This is the inner of two concentric shafts in a robot's forearm, carrying 4 N·m at 4,800 rpm to a bevel gear with a 12 mm bore and 4 mm keyway, 14.5 to 25.5 mm behind the wrist centre. The tube round it reaches from 30 to 602 mm and supports it in drawn-cup needle bearings without inner rings at 30.5 to 40.5 and 588 to 598 mm, and in bronze bushes of 12.06 mm bore at 134 to 150 and 482 to 498 mm; thrust rings bear on both ends of the tube. Beyond it, a loose sleeve with 21 spline teeth of module 0.5 grips the last 10 mm, up to 623 mm; it is built in from the wrist end, runs in grease, and 1,500 are needed a year.

The needles roll directly on this shaft, so its surface must be as hard as a bearing race. That calls for 16MnCr5, case-hardened, straightened and ground. Drawn bar slightly over 12 mm needs turning only at its ends.

One diameter runs from the gear to the spline, and the spline's tips are 11.5 mm. The shaft can therefore be pushed through bushes and needles without touching them with its teeth.

Between the bushes 332 mm are free, which puts whirling at about 13,000 rpm, well above 4,800. The weakest place is the 9.1 mm neck where the hob runs out, and 4 N·m gives it 27 MPa.

A keyseat at 20 mm drives the gear. Circlip grooves at 12.9 and 604.5 mm hold the gear and the rear thrust rings, so the shaft is kept endwise against both ends of the tube.

CAD program (CadQuery, mm):

```python
"""Twist shaft."""

import math
import cadquery as cq

SPLINE_PLAY = 0.03


def polar(r, angle):
    return r * math.cos(math.radians(angle)), r * math.sin(math.radians(angle))


P9 = 0.02
KEY_W, KEY_H, KEY_SUNK, KEY_LENGTH = 4, 4, 2.5, 10  # DIN 6885 A
THRUST_WASHER_WIDTH = 1.5
FLOAT_SHIMS_WIDTH, END_FLOAT = 1, 0.1  # a pack of 0.2 to 1.8, chosen to leave the twist shaft this float
MITRE_FRONT, MITRE_BACK = 14.5, 25.5  # front, back: from the apex

BEND_TAIL = 602
TWIST_TAIL = 623
SPLINE_MODULE, SPLINE_TEETH, SPLINE_LENGTH = 0.5, 21, 10
SPLINE_START = TWIST_TAIL - SPLINE_LENGTH
SPLINE_TIP_D = SPLINE_MODULE * (SPLINE_TEETH + 2)
TWIST_NECK_D = 9.1
TWIST_NECK = 6
TWIST_SHOULDER = SPLINE_START - TWIST_NECK
TAIL_CIRCLIP_Z = BEND_TAIL + END_FLOAT + THRUST_WASHER_WIDTH + FLOAT_SHIMS_WIDTH
TWIST_D, TWIST_START, EDGE = 12, 11.5, 0.3
CIRCLIP_GROOVES = [(11.5, 12.9, 1.1), (11.5, TAIL_CIRCLIP_Z - 0.1, 1.1)]  # (diameter, z, width)
TWIST_KEY_Z = (MITRE_FRONT + MITRE_BACK) / 2


def flank(module, teeth, backlash):
    """(radius, half angle of the tooth) from root to tip of a 20 degree involute."""
    pitch_r, pressure = module * teeth / 2, math.radians(20)
    points = []
    for height, flare in ((-1.25, 0.16), (-1, 0.03), (-0.6, 0), (-0.2, 0), (0.2, 0), (0.6, 0), (1, 0)):
        r = pitch_r + height * module
        roll = math.acos(min(1, pitch_r * math.cos(pressure) / r))
        half = (math.pi * module / 2 - backlash) / (2 * pitch_r) + math.tan(pressure) - pressure - math.tan(roll) + roll
        points.append((r, math.degrees(half + flare * module / r)))
    return points


def tooth_gaps(module, teeth, start, length, backlash):
    side, step = flank(module, teeth, backlash), 360 / teeth
    left, right = [polar(r, a) for r, a in side], [polar(r, step - a) for r, a in side]
    mouth = polar(side[-1][0] + module, step / 2)
    gap = (
        cq.Workplane("XY", origin=(0, 0, start))
        .moveTo(*left[0])
        .spline(left[1:], includeCurrent=True)
        .lineTo(*mouth)
        .lineTo(*right[-1])
        .spline(right[-2::-1], includeCurrent=True)
        .close()
        .extrude(length)
        .val()
    )
    return cq.Workplane("XY").polarArray(0, 0, 360, teeth).eachpoint(lambda loc: gap.moved(loc), True)


# shaft, neck and spline blank
shaft = (
    cq.Workplane("XY", origin=(0, 0, TWIST_START))
    .circle(TWIST_D / 2)
    .extrude(TWIST_SHOULDER - TWIST_START)
    .faces("<Z").edges().chamfer(EDGE)
)
neck = cq.Workplane("XY", origin=(0, 0, TWIST_SHOULDER)).circle(TWIST_NECK_D / 2).extrude(TWIST_NECK)
blank = (
    cq.Workplane("XY", origin=(0, 0, SPLINE_START))
    .circle(SPLINE_TIP_D / 2)
    .extrude(SPLINE_LENGTH)
    .faces(">Z").edges().chamfer(EDGE)
)
shaft = shaft.union(neck).union(blank)

for d, z, width in CIRCLIP_GROOVES:
    shaft = shaft.cut(cq.Workplane("XY", origin=(0, 0, z)).circle(d / 2 + 3).circle(d / 2).extrude(width))

key_floor = cq.Plane(origin=(TWIST_D / 2 - KEY_SUNK, 0, TWIST_KEY_Z), xDir=(0, 0, 1), normal=(1, 0, 0))
keyseat = cq.Workplane(key_floor).slot2D(KEY_LENGTH, KEY_W - P9).extrude(KEY_H)

result = shaft.cut(keyseat).cut(tooth_gaps(SPLINE_MODULE, SPLINE_TEETH, SPLINE_START, SPLINE_LENGTH, SPLINE_PLAY))
```
